Two of these finger-turned studs keep the drawer of a rack splice box shut, and also serve as its pulls. Along the axis from the panel's front: the panel is 1.0 mm thick, with a 7.5 mm hole and a quadrant of 5.2 mm radius whose edges lie 1.05 mm past the axis. Behind it a dished plastic disc, 0.8 thick and 1.7 high when free, has a 7.4 x 4.4 slot and a 1.0 mm slit across it; the stud must hold it and turn it. A fixed steel tab occupies 4 to 5 mm, with an 8.2 mm hole centred 1.5 below the axis and 0.5 toward the box's middle. Paint adds about 0.3 mm in all. A quarter turn must lock and draw the panel tight, with the state plain to see. Someone may pull one locked stud with 30 N. Needed: 8,000 a year, for indoor use.

Because the tab's hole lies low, a one-sided hook can pass it pointing down and catch when turned outward. It reaches 5 mm from the axis and overlaps the rim by 1.7. A cam slope 0.5 mm high rises from its face to 0.2 mm behind the tab before paint; the paint uses that up, so the slope pulls the panel tight.

The neck is 4 mm thick. A 30 N pull at the hook's tip bends it with 150 N·mm, or 24 MPa, which glass-filled polyamide carries easily. Moulding makes wing, key and hook in one shot, parted lengthwise through wing and hook.

A 2 mm key under the head runs in the quadrant and stops at both ends of the turn. The 17 mm head covers the quadrant, and the 10 mm wing shows the state. Behind the panel a 7 x 4 crossbar presses the disc 0.15 mm flatter than its free height, and a 0.9 mm rib on it sits in the slit and takes the disc round.

The part in FreeCAD (millimetres):

```python
"""Lock stud. The head bears at z = 0. The hook points to -y, and passes the tab's off-centre hole only so."""

import math

import FreeCAD as App
import Part
from FreeCAD import Vector

T = 1.0
TAB_Y = 3
HEAD_D, HEAD_H, WING_T, WING_H = 17, 1.6, 2.6, 10
SHANK_D = 7
SHANK_L = 3.7
KEY_W = 2
KEY_REACH = 4.9
KEYWAY_R = 5.2
NECK_D, HOOK_REACH, HOOK_L = 4, 5, 9  # the neck runs from the panel's back through the retainer (the dished disc) and the tab to the hook
HOOK_PLAY, CAM_H, CAM_ANGLE = 0.2, 0.5, 58  # four coats of paint take up 0.3, so that the cam draws the panel tight
RETAINER_T = 0.8
RETAINER_DISH = 0.9
RETAINER_SET = 0.15
DRIVER_W, DRIVER_H = 0.9, 0.45  # a rib on the crossbar's side toward the head, which lies in the retainer's slit

head, shank, neck = HEAD_D / 2, SHANK_D / 2, NECK_D / 2
bar, hook = T + RETAINER_DISH + RETAINER_T - RETAINER_SET, 2 * T + TAB_Y + HOOK_PLAY + CAM_H


def slot(length, width, z, height):
    """Slot along y, centred on the z axis, extruded from z by height."""
    r = width / 2
    s = length / 2 - r
    wire = Part.Wire([
        Part.LineSegment(Vector(r, -s, z), Vector(r, s, z)).toShape(),
        Part.Arc(Vector(r, s, z), Vector(0, s + r, z), Vector(-r, s, z)).toShape(),
        Part.LineSegment(Vector(-r, s, z), Vector(-r, -s, z)).toShape(),
        Part.Arc(Vector(-r, -s, z), Vector(0, -s - r, z), Vector(r, -s, z)).toShape(),
    ])
    return Part.Face(wire).extrude(Vector(0, 0, height))


def hook_slot(r1, r2, z, height):
    """Tapered slot over the hook's reach, with end radius r1 at z and r2 at z + height."""
    y = neck - HOOK_REACH
    up = Vector(0, 0, 1)
    profile = Part.makePolygon([
        Vector(-r1, y, z), Vector(r1, y, z), Vector(r2, y, z + height), Vector(-r2, y, z + height), Vector(-r1, y, z),
    ])
    middle = Part.Face(profile).extrude(Vector(0, -y, 0))
    back = Part.makeCone(r1, r2, height, Vector(0, 0, z), up, 180)
    front = Part.makeCone(r1, r2, height, Vector(0, y, z), up, 180).rotated(Vector(0, y, z), up, 180)
    return middle.fuse(back).fuse(front).removeSplitter()


points = [(0, HEAD_H + 0.3), (0, -hook), (neck, -hook), (neck, -T), (shank, -T), (shank, 0), (KEYWAY_R + 1, 0), (head, 0.3), (head, HEAD_H)]
profile = Part.makePolygon([Vector(x, 0, z) for x, z in points + points[:1]])
stud = Part.Face(profile).revolve(Vector(0, 0, 0), Vector(0, 0, 1), 360)

wing = slot(HEAD_D - 0.4, WING_T, HEAD_H / 2, WING_H - HEAD_H / 2)
wing = wing.makeFillet(0.8, max(wing.Faces, key=lambda f: f.CenterOfMass.z).Edges)

key = Part.makeBox(KEY_W, KEY_REACH, T, Vector(-KEY_W / 2, 0, -T))

# Crossbar, which bears on the retainer and takes it round
crossbar = slot(SHANK_D, NECK_D, -bar, bar - SHANK_L)
driver = Part.makeBox(DRIVER_W, SHANK_D - 0.2, DRIVER_H, Vector(-DRIVER_W / 2, -(SHANK_D - 0.2) / 2, -bar))

# Hook, with a cam slope round its back
hook_body = hook_slot(neck - HOOK_L * math.tan(math.radians(4)), neck, -hook - HOOK_L, HOOK_L)
hook_body = hook_body.makeFillet(1.2, min(hook_body.Faces, key=lambda f: f.CenterOfMass.z).Edges)
cam = hook_slot(neck, neck - CAM_H * math.tan(math.radians(CAM_ANGLE)), -hook, CAM_H)

result = stud.fuse(wing).fuse(key).fuse(crossbar).fuse(driver).fuse(hook_body).fuse(cam).removeSplitter()
Part.show(result)
```
